Where a servo's flat lead leaves the housing, something must seal the hole, hold the lead against tugs and keep it from kinking at the edge.
- Lead: three cores side by side, 4.5 x 1.5 mm in all, threaded through before soldering.
- Hole: 5.8 x 2.8 mm with 0.5 mm corners, half in each of two mouldings that close on it.
- From the outer face of the wall to the space behind it: 1.2 mm.
- The outer face is upright down to 1.3 mm below the hole's centre. From there it slopes inward, and 2.8 mm below the centre it lies 0.6 mm further in.
- Space behind the wall: 7.8 x 4.4 mm, 1.2 mm deep.
- Outside, it may stand out up to 6 mm.
- Oil and grease from the gearbox may reach it.
- 100,000 a year.

Grease nearby points to nitrile rubber, moulded round a flat core pin that leaves a 4.5 x 1.5 mm passage, the lead's own size.

The grip comes from the neck. At 6.1 x 3.1 mm it is 0.3 mm larger than the hole each way. The rubber round the lead is 0.8 mm thick and loses 0.15 mm a side, so it is squeezed by about a fifth when the housing closes. That seals the hole and clamps the lead without a separate clip.

A collar of 7.4 x 4.2 x 1 mm behind the wall takes a pull from outside. A flange of 7.2 x 5.6 mm, 1.25 thick, covers the hole and takes a push, on the wall above and beside it; below the hole the wall slopes away, and the flange's lower edge stands 0.6 mm off it. Beyond it a tail narrows from 6 x 3.6 to 5.5 x 2.5 mm and ends 4.9 mm from the wall, so the lead bends gradually. A 0.35 mm fillet joins tail and flange, where bending would start a tear.

The part in build123d (millimetres):

```python
"""Grommet.

The lead leaves along +x, and z is up. The wall's outer face is at x = 20.25, and the hole's centre at y = 0, z = 4.2.
"""

from build123d import *

LENGTH = 40.5
LOWER_SEAM = 4.2
EDGE_R = 0.2
WALL = 1.1
LIP_PLAY = 0.1
GROMMET_FLANGE, GROMMET_FLANGE_T = (7.2, 5.6, 0.7), 1.25
GROMMET_ROOT, GROMMET_TIP, GROMMET_L, GROMMET_BLEND_R = (6, 3.6, 1.1), (5.5, 2.5, 1.1), 4.9, 0.35
GROMMET_NECK, GROMMET_COLLAR, GROMMET_COLLAR_T = (6.1, 3.1, 0.5), (7.4, 4.2, 0.5), 1
CORE_D = 1.5


def across(x):
    """A plane across the lead, centred on the hole, where the two mouldings meet."""
    return Plane((x, 0, LOWER_SEAM), x_dir=(0, 1, 0), z_dir=(1, 0, 0))


face, back = LENGTH / 2, LENGTH / 2 - WALL - LIP_PLAY
with BuildPart() as grommet:
    with BuildSketch(across(face)):
        RectangleRounded(*GROMMET_FLANGE)
    extrude(amount=GROMMET_FLANGE_T)
    fillet(grommet.edges().group_by(Axis.X)[-1], EDGE_R)
    for x, section in ((GROMMET_FLANGE_T, GROMMET_ROOT), (GROMMET_L, GROMMET_TIP)):
        with BuildSketch(across(face + x)):
            RectangleRounded(*section)
    loft()
    flange_face = grommet.faces().filter_by(Plane.YZ).sort_by(Axis.X)[1]
    fillet(flange_face.inner_wires()[0].edges(), GROMMET_BLEND_R)
    # Neck in the wall and collar behind it
    with BuildSketch(across(face)):
        RectangleRounded(*GROMMET_NECK)
    extrude(amount=back - face)
    with BuildSketch(across(back)):
        RectangleRounded(*GROMMET_COLLAR)
    extrude(amount=-GROMMET_COLLAR_T)
    with BuildSketch(across(face)):
        SlotOverall(3 * CORE_D, CORE_D)
    extrude(amount=GROMMET_L, both=True, mode=Mode.SUBTRACT)

result = grommet.part
```
